Foot of a machine-tending arm; it carries the first joint and houses its wiring. Datum: underside, z up the joint axis, x rearward.

- Floor plate: 480 mm square; M16 on a 290 square; 8 mm dowels at (−100, −152) and (100, 152).
- Reducer: 150 mm pilot, face at z 146, twelve M10 on 116, the first 15° off x, screwed from below. Its old grease leaves by a 6 mm hole at (0, −33).
- Cable tube: 54 mm spigot, z 138 to 146. The bush in its lower mouth is 39 across and reaches down to z 135.5.
- Stop pin: 20 mm, upright at (210, 0) from z 150; 4.8 kN, 27 kN in a crash. Its partner sweeps above z 152.
- Connector plate: at x 236, centred on z 61; M5 at y 0, ±72 and z 61 ± 52.
- Harness: free room 200 across, 100 high; 44 mm grip at x 126, z 42. Plug headers at x 132, y ±38; M4 at z 33 and 89.
- Battery cover: 52 × 156, on top at x 152; M4 at x 138 and 166, y ±73. Under it, at x 152: pack, M3 at y −60 and 0; board, M3 at y 10.5 and 48.5; lead down into the box at y 59.
- Earth: M5 on the box's roof at (205, −55) for the site's wire, and under the roof at (190, −30) for the power socket's.
- Turret: zero notch 4 mm wide, from radius 112 outward on the +y side.
- Tilting moment 1.4 kN m; torque 1 kN m.
- Coolant mist; 300 a year.

The base needs one large hollow with a heavy top, which suits an iron sand casting. Its room is open below, so the harness can be laid from there before the floor plate closes it.

The round tower has walls of nearly 11 mm and a 28 mm top, sunk to 24 under the reducer, in which the reducer's screws find their seats. The foot is 340 mm square and 22 thick. On the diagonal the tilting moment pulls a foot bolt with 1,400/0.41 = 3.4 kN, little for an M16.

A box grows out of the tower's rear for the connectors. Its roof is 21 mm thick and rises to a boss at the stop pin, which sits 32 deep. An 8 mm hole under the pin lets a drift in after a crash. A 12 mm rib across the box holds the harness grip and the headers.

Milling is kept to joint faces, bores and screw seats, with 3 mm of stock on foot and top. The cable bore is relieved to 56 mm from below, so the harness bends clear of the iron edge.

The part in build123d (millimetres):

```python
"""Base."""

import functools
import math
from typing import NamedTuple
from build123d import *

WAYS = {"+X": (1, 0, 0), "-X": (-1, 0, 0), "+Y": (0, 1, 0), "-Y": (0, -1, 0), "+Z": (0, 0, 1), "-Z": (0, 0, -1)}
PITCH = {3: 0.5, 4: 0.7, 5: 0.8, 6: 1, 8: 1.25, 10: 1.5, 12: 1.75, 16: 2}  # ISO metric coarse
CLEAR = {3: 3.4, 4: 4.5, 5: 5.5, 6: 6.6, 8: 9, 10: 11, 12: 13.5, 16: 18}  # ISO 273, medium
DRILL_POINT = 0.3  # length of a 118 degree point, in diameters
LEAD_IN = 0.5  # chamfer of bores, spigots and shaft ends
PILOT_PLAY = 0.07
DRAFT, STOCK, BLEND = 1.5, 3, 3  # of the sand castings


def seat(way, at, u=0, v=0, turn=0):
    """A place on the face that looks along way; u and v lie on the other two axes, in the order x, y, z."""
    origin = {"X": (at, u, v), "Y": (u, at, v), "Z": (u, v, at)}[way[1]]
    return Plane(origin, WAYS["+Y" if way[1] == "X" else "+X"], WAYS[way]).location * Rot(0, 0, turn)


def polar(r, angle, centre=(0, 0)):
    return centre[0] + r * math.cos(math.radians(angle)), centre[1] + r * math.sin(math.radians(angle))


def circle_of(count, across, start=0, centre=(0, 0)):
    return [polar(across / 2, start + 360 * k / count, centre) for k in range(count)]


def grid(us, vs):
    return [(u, v) for u in us for v in vs]


def corners(du, dv, centre=(0, 0)):
    return grid((centre[0] - du, centre[0] + du), (centre[1] - dv, centre[1] + dv))


class Holes(NamedTuple):
    """Like holes in the face that looks along way. kind: drill, sink (countersunk), tap, ream, step (flat floor) or bore (flat floor, with a lead-in)."""

    kind: str
    way: str
    at: float
    points: list
    d: float
    depth: float
    thru: bool = False
    spot: tuple = None  # diameter and height of the spot face or counterbore above the face
    fine: float = None  # pitch of a fine thread

    @property
    def pitch(self):
        return self.fine or PITCH[self.d]

    @property
    def pilot(self):
        """Diameter and full depth of what is drilled."""
        if self.kind == "tap":
            return round(self.d - self.pitch + 0.001, 1), self.depth + math.ceil(5 * self.pitch) / 2
        return (round(self.d - 0.2, 1), self.depth + 1) if self.kind == "ream" else (self.d, self.depth)

    @property
    def sunk(self):
        """Diameter of the countersink for an ISO 10642 head."""
        return 2.24 * next(m for m in CLEAR if CLEAR[m] == self.d) + 0.1

    def places(self):
        return [seat(self.way, self.at, *point) for point in self.points]

    def section(self):
        r, (pilot, deep) = self.d / 2, self.pilot
        mouth = {"bore": LEAD_IN, "sink": self.kind == "sink" and self.sunk / 2 - r}.get(self.kind, 0)
        line = [(r + mouth, 0), (r, -mouth), (r, -self.depth)]
        if self.thru or self.kind in ("bore", "step"):
            line += [(0, -self.depth)]
        else:
            line += [(pilot / 2, -self.depth), (pilot / 2, -deep), (0, -deep - DRILL_POINT * pilot)]
        top = [(0, self.spot[1]), (self.spot[0] / 2, self.spot[1]), (self.spot[0] / 2, 0)] if self.spot else [(0, 0)]
        return list(dict.fromkeys(top + line))

    def threads(self):
        return [{"male": False, "d": self.d, "pitch": self.pitch, "from": list(p.position), "to": list((p * Pos(0, 0, -self.depth)).position)} for p in self.places()]


CENTRE = [(0, 0)]


class Turned(NamedTuple):
    """A round piece along z from start: its outside and its bore as steps (diameter, up to z)."""

    start: float
    outside: list
    bore: list = ()
    edge: float = LEAD_IN

    def line(self, inside=False):
        """The outside or the bore as (r, z) upward, its corners chamfered."""
        steps = self.bore if inside else self.outside
        into, out, low = (-1 if inside else 1), [], self.start
        for k, (d, high) in enumerate(steps):
            breaks = []
            for other in (steps[k - 1] if k else None, steps[k + 1] if k + 1 < len(steps) else None):
                rise = into * (d - other[0]) / 2 if other else math.inf
                breaks.append(round(min(self.edge, rise / 3, (high - low) / 3), 1) if rise > 0 and d else 0)
            a, b = breaks
            out += [(d / 2 - into * a, low), (d / 2, low + a), (d / 2, high - b), (d / 2 - into * b, high)]
            low = high
        return list(dict.fromkeys(out)) or [(0, self.start), (0, self.end)]

    @property
    def end(self):
        return self.outside[-1][1]

    def section(self):
        return self.line() + self.line(inside=True)[::-1]


def spun(points):
    """The solid about z whose half section runs through (r, z), or (r, z, radius) at a rounded corner."""
    with BuildPart() as body:
        with BuildSketch(Plane.XZ) as half:
            Polygon(*[p[:2] for p in points], align=None)
            for r, z, radius in (p for p in points if len(p) > 2):
                fillet(half.vertices().sort_by_distance((r, z, 0))[0], radius)
        revolve(axis=Axis.Z)
    return body.part


def wrapped(circles, grow=0):
    """The sketch whose outline runs anticlockwise round circles (x, y, r); a negative r is a hollow curve."""
    pairs = list(zip(circles, circles[1:] + circles[:1]))
    normals = [math.degrees(math.atan2(b[1] - a[1], b[0] - a[0]) - math.acos((a[2] - b[2]) / math.dist(a[:2], b[:2]))) for a, b in pairs]
    with BuildSketch() as shape:
        with BuildLine():
            for k, (a, b) in enumerate(pairs):
                come, go = normals[k - 1], normals[k]
                sweep = (go - come) % 360 if a[2] > 0 else -((come - go) % 360)
                ThreePointArc(*[polar(a[2] + grow, angle, a) for angle in (come, come + sweep / 2, go)])
                Line(polar(a[2] + grow, go, a), polar(b[2] + grow, go, b))
        make_face()
    return shape.sketch


def oblong(u0, u1, v0, v1, r):
    """The four circles of a rectangle with round corners."""
    return [(u0 + r, v0 + r, r), (u1 - r, v0 + r, r), (u1 - r, v1 - r, r), (u0 + r, v1 - r, r)]


def disc(r, centre=(0, 0)):
    with BuildSketch() as shape:
        with Locations(centre):
            Circle(r)
    return shape.sketch


def prism(sketch, axis, start, end, draft=0, edge=0):
    """A sketch carried along an axis from start to end, narrowing by draft; edge rounds its far rim."""
    plane = {"X": Plane.YZ.offset(start), "Y": Plane.XZ.offset(-start), "Z": Plane.XY.offset(start)}[axis]
    with BuildPart() as body:
        extrude(sketch, amount=abs(end - start), dir=(0, 0, 1), taper=draft)
        if edge:
            fillet(body.faces().sort_by(Axis.Z)[-1].edges(), edge)
        if (end > start) == (axis == "Y"):
            mirror(body.part, Plane.XY, mode=Mode.REPLACE)
    return body.part.moved(plane.location)


def cut_holes(*patterns):
    for pattern in patterns:
        tool = spun(pattern.section())
        with Locations(*pattern.places()):
            add(tool, mode=Mode.SUBTRACT)


def face_off(way, at, u=(-900, 900), v=(-900, 900), high=40):
    """Takes the machining stock off a face."""
    add(prism(wrapped(oblong(*u, *v, 1)), way[1], at, at + (high if way[0] == "+" else -high)), mode=Mode.SUBTRACT)


NOTCH_W, NOTCH_L = 4, 10


class Notch(NamedTuple):
    """Half of a zero mark: a slot across a rim, from the radius r outward, in the face that looks along way. With the axis at zero, a gauge blade drops into both halves."""

    way: str
    at: float
    r: float
    angle: float
    centre: tuple = (0, 0)
    depth: float = 6

    @property
    def floor(self):
        return self.at - self.depth * sum(WAYS[self.way])

    def outline(self):
        return wrapped([(*polar(self.r + out, self.angle, self.centre), NOTCH_W / 2) for out in (NOTCH_W / 2, NOTCH_L)])


def cut_notches(*notches):
    for notch in notches:
        add(prism(notch.outline(), notch.way[1], notch.at, notch.floor), mode=Mode.SUBTRACT)


class Cycloid(NamedTuple):
    """A cycloidal reducer along z, from its output face."""

    carrier: float
    length: float
    pilot: float
    flange: float
    flange_z: tuple
    case_end: float
    case_circle: float
    case_count: int
    case_m: int
    out_circle: float
    out_count: int
    out_m: int
    bore: float
    face_ring: float  # bore of the O-ring in the output face

    def case_points(self, centre=(0, 0)):
        return circle_of(self.case_count, self.case_circle, 180 / self.case_count, centre)

    def out_points(self, centre=(0, 0)):
        return circle_of(self.out_count, self.out_circle, 180 / self.out_count, centre)

    @property
    def out_taps(self):
        return Holes("tap", "-Z", 0, self.out_points(), self.out_m, 2 * self.out_m + 1)


RV1 = Cycloid(150, 62, 182, 222, (22, 46), 58, 204, 12, 10, 116, 12, 10, 54, 80)
FOOT_W = 340
FOOT_T = 22
FOOT_BOLTS, FOOT_PINS = corners(145, 145), corners(100, 152)
BASE_R, BASE_WALL, BASE_TOP, BASE_CEILING = 120, 10, 150, 122
J1_SEAT = BASE_TOP - 4  # the reducer's output face
BOX_X, BOX_HALF, BOX_TOP, BOX_CEILING = 236, 86, 128, 107  # connector box
PANEL_Z = 61
BOX_WINDOW = oblong(-66, 66, PANEL_Z - 45, PANEL_Z + 45, 10)
PANEL_SCREWS = grid((-72, 0, 72), (PANEL_Z - 52, PANEL_Z + 52))
BULKHEAD_X, BULKHEAD_T, BULKHEAD_LOW, BUNDLE_Z, INSERT_BORE = 132, 12, 10, 42, 44  # a rib across the box, in which an insert grips the harness
HEADER_Y, HEADER_SCREWS = 38, [(0, -28), (0, 28)]
BATTERY_X, BATTERY_Z, PACK_AT, BOARD_AT, BATTERY_LEAD_AT = 152, BOX_TOP - 1.5, (0, -30), (0, 29.5), (0, 59)  # on top of the box, outside the room of the motor leads
BATTERY_SEAT = oblong(BATTERY_X - 27, BATTERY_X + 27, -79, 79, 10)
BOARD_SCREWS, PACK_SCREWS, BATTERY_COVER_SCREWS = [(-19, 0), (19, 0)], [(0, -30), (0, 30)], corners(14, 73)
J1_STOP_R = 210
PIN_D = 20
PIN_SUNK = 32
J1_TUBE = Turned(J1_SEAT - 8, [(54 - PILOT_PLAY, J1_SEAT - 0.1), (40, 261)], [(36, 261)], 0.7)


def pin_seat(way, face, at, thick, d=PIN_D, sunk=PIN_SUNK, spot=None):
    """The seat of a stop pin, and the hole that lets the air out and a drift in."""
    return Holes("bore", way, face, [at], d, sunk, spot=spot), Holes("drill", way, face - sunk * sum(WAYS[way]), [at], 8, thick - sunk, True)


def on_battery_seat(points, at=(0, 0)):
    return [(BATTERY_X + at[0] + u, at[1] + v) for u, v in points]


FOOT_HOLES = Holes("drill", "+Z", FOOT_T - 2, FOOT_BOLTS, CLEAR[16], FOOT_T - 2, True, (34, 4))
FOOT_PIN_HOLES = Holes("ream", "-Z", 0, FOOT_PINS, 8, FOOT_T, True)
J1_OUT_HOLES = Holes("drill", "-Z", BASE_CEILING + 2, RV1.out_points(), CLEAR[10], BASE_TOP - BASE_CEILING, True, (18, 4))
BASE_BORES = [Holes("bore", "+Z", BASE_TOP, CENTRE, RV1.carrier, BASE_TOP - J1_SEAT), Holes("bore", "+Z", J1_SEAT, CENTRE, 54, J1_SEAT - J1_TUBE.start),
              Holes("bore", "+Z", J1_TUBE.start, CENTRE, 42, J1_TUBE.start - BASE_CEILING, True)]
HARNESS_RELIEF = Holes("bore", "-Z", BASE_CEILING, CENTRE, 56, 10)  # the harness bends over the tube's lower bush, clear of the iron
BASE_PIN_SEAT = pin_seat("+Z", BASE_TOP, (J1_STOP_R, 0), BASE_TOP - BOX_CEILING)
PANEL_TAPS = Holes("tap", "+X", BOX_X, PANEL_SCREWS, 5, 9)
HEADER_TAPS = Holes("tap", "+X", BULKHEAD_X, [(y, PANEL_Z + up) for y in (-HEADER_Y, HEADER_Y) for _, up in HEADER_SCREWS], 4, BULKHEAD_T, True)
BATTERY_TAPS = Holes("tap", "+Z", BATTERY_Z, on_battery_seat(PACK_SCREWS, PACK_AT) + on_battery_seat([p[::-1] for p in BOARD_SCREWS], BOARD_AT), 3, 7.5)
BATTERY_COVER_TAPS = Holes("tap", "+Z", BATTERY_Z, on_battery_seat(BATTERY_COVER_SCREWS), 4, 8.5)
BATTERY_LEAD_HOLE = Holes("drill", "+Z", BATTERY_Z, on_battery_seat([BATTERY_LEAD_AT]), 8, BATTERY_Z - BOX_CEILING, True)
SITE_EARTH_TAP = Holes("tap", "+Z", BOX_TOP - 2, [(205, -55)], 5, 9, spot=(20, 4))
BOX_EARTH_TAP = Holes("tap", "-Z", BOX_CEILING + 2, [(190, -30)], 5, 9, spot=(36, 4))
DRAIN_R, DRAIN_D, DRAIN_Z, DRAIN_FACE = 33, 6, 136, 115  # J1's old grease leaves through the reducer's carrier and the base's top
J1_DRAIN_WAYS = [Holes("drill", "+Z", J1_SEAT, [(0, -DRAIN_R)], DRAIN_D, J1_SEAT - DRAIN_Z), Holes("drill", "-Y", -DRAIN_FACE, [(0, DRAIN_Z)], 9, DRAIN_FACE - DRAIN_R)]
J1_DRAIN_TAP = Holes("tap", "-Y", -DRAIN_FACE, [(0, DRAIN_Z)], 10, 10, spot=(16, 4), fine=1)
BASE_NOTCH = Notch("+Z", BASE_TOP, 112, 90)


@functools.cache
def base_outside():
    half = FOOT_W / 2
    with BuildPart() as base:
        add(prism(wrapped(oblong(-half, half, -half, half, 30)), "Z", -STOCK, FOOT_T, DRAFT, 4))
        add(spun([(0, 0), (BASE_R + 16, 0), (BASE_R + 16, FOOT_T), (BASE_R, FOOT_T, 8), (BASE_R - 3.5, BASE_TOP + STOCK, 6), (0, BASE_TOP + STOCK)]))
        add(prism(wrapped(oblong(50, BOX_X + 6, -BOX_HALF, BOX_HALF, 12)), "Z", -STOCK, BOX_TOP, DRAFT, 5))
        fillet(base.edges(Select.NEW), BLEND)
        add(prism(disc(25, (J1_STOP_R - 1, 0)), "Z", BOX_TOP - 10, BASE_TOP + STOCK, DRAFT, 3))  # boss of the J1 stop
        fillet(base.edges(Select.NEW), BLEND)
    return base.part


@functools.cache
def base_room():
    r = BASE_R - BASE_WALL
    with BuildPart() as room:
        add(spun([(0, -STOCK), (r, -STOCK), (r - 3.5, BASE_CEILING, 10), (0, BASE_CEILING)]))
        add(prism(wrapped(oblong(50, BOX_X - 14, -BOX_HALF + 11, BOX_HALF - 11, 10)), "Z", -STOCK, BOX_CEILING, DRAFT, 5))
        with BuildSketch(Plane.YZ.offset(BULKHEAD_X)):
            with Locations((0, BULKHEAD_LOW)):
                Rectangle(2 * BOX_HALF, BOX_TOP, align=(Align.CENTER, Align.MIN))
            with Locations((0, BUNDLE_Z)):
                Circle(INSERT_BORE / 2, mode=Mode.SUBTRACT)
        extrude(amount=-BULKHEAD_T, mode=Mode.SUBTRACT)
        fillet(room.edges(Select.NEW), BLEND - 1)
    return room.part


with BuildPart() as base:
    add(base_outside())
    add(base_room(), mode=Mode.SUBTRACT)
    face_off("-Z", 0)
    face_off("+Z", BASE_TOP)
    face_off("+X", BOX_X)
    add(prism(wrapped(BOX_WINDOW), "X", BOX_X, BOX_X - 24), mode=Mode.SUBTRACT)
    add(prism(wrapped(BATTERY_SEAT), "Z", BATTERY_Z, BOX_TOP), mode=Mode.SUBTRACT)
    cut_holes(FOOT_HOLES, FOOT_PIN_HOLES, *BASE_BORES, HARNESS_RELIEF, J1_OUT_HOLES, *BASE_PIN_SEAT, PANEL_TAPS, HEADER_TAPS, J1_DRAIN_TAP, *J1_DRAIN_WAYS)
    cut_holes(BATTERY_TAPS, BATTERY_COVER_TAPS, BATTERY_LEAD_HOLE, SITE_EARTH_TAP, BOX_EARTH_TAP)
    cut_notches(BASE_NOTCH)

result = base.part
```
